Inside a ship model, two identical carriers a year hold the electronics on four pillars each, and each must come out through an oval hatch of 446 × 212 mm with its load on it. From the middle of the load, the pillars stand at x = -49 and 66, y = ±32; the pair at x = -49 is under the deck where no tool reaches, and each of these has a 6 mm bush with an 11 mm flange whose underside is 5.3 mm above the pillar, while the near pair takes M4 screws. One carrier bears a bare circuit board, 100 × 170 mm, on M3 spacers at (±45, ±80) and (±33, ±30); the other a 0.2 kg controller with M3 threads at (±35, ±55).

Bare solder joints above it call for an insulator, and the load is small, so the tray is flat acetal sheet, laser-cut, with the small holes drilled to size. At 5 mm thick it has 0.3 mm of play under the flanges. Extruded sheet of nominal 5 mm is commonly 0.2 to 0.7 mm thicker and may not go under them, so the sheet is ordered planed to 5 ± 0.1 mm, which leaves 0.2 to 0.4 mm of play.

The far edge has two open slots, 6.4 mm wide with flared mouths, which find the bushes without being seen. They end 0.5 mm beyond the bush's place, so the near screws set the position. Drawing the tray back 12.5 mm frees the flanges.

The outline is 132 × 180 mm, and 180 passes the hatch's 212. Both hole patterns are in every tray, twelve holes of 3.4 mm, so either can carry either load. Two 4.5 mm holes take the near screws.

The model, in CadQuery:

```python
"""Tray. Its far end slides under the flanges of two bushes, and two screws under the hatch hold it; it comes out with the board or the controller on it."""

import cadquery as cq

TRAY_ENDS = (-56, 76)
TRAY_W = 180
TRAY_T = 5
FAR_PILLARS, NEAR_PILLARS = ([(x, y) for y in (-32, 32)] for x in (-49, 66))  # under the deck, and under the hatch
TRAY_SLOT = 6.4
TRAY_FLARE = 2
BOARD_HOLES = [(i * x, j * y) for x, y in ((45, 80), (33, 30)) for i in (-1, 1) for j in (-1, 1)]
CONTROLLER_HOLES = [(x, y) for x in (-35, 35) for y in (-55, 55)]

far, near = TRAY_ENDS
tray = (
    cq.Workplane("XY")
    .box(near - far, TRAY_W, TRAY_T, centered=(True, True, False))
    .translate(((far + near) / 2, 0, 0))
    .edges("|Z")
    .fillet(6)
)
for x, y in FAR_PILLARS:
    slot = cq.Workplane("XY", origin=(far, y, 0)).slot2D(2 * (x - far) + 1 + TRAY_SLOT, TRAY_SLOT).extrude(TRAY_T)
    flare = cq.Workplane("XY", origin=(far, y, 0)).polygon(4, TRAY_SLOT + 2 * TRAY_FLARE).extrude(TRAY_T)
    tray = tray.cut(slot).cut(flare)
tray = (
    tray.faces(">Z")
    .workplane(origin=(0, 0, 0))
    .pushPoints(BOARD_HOLES + CONTROLLER_HOLES)
    .hole(3.4)
    .faces(">Z")
    .workplane(origin=(0, 0, 0))
    .pushPoints(NEAR_PILLARS)
    .hole(4.5)
)

result = tray
```
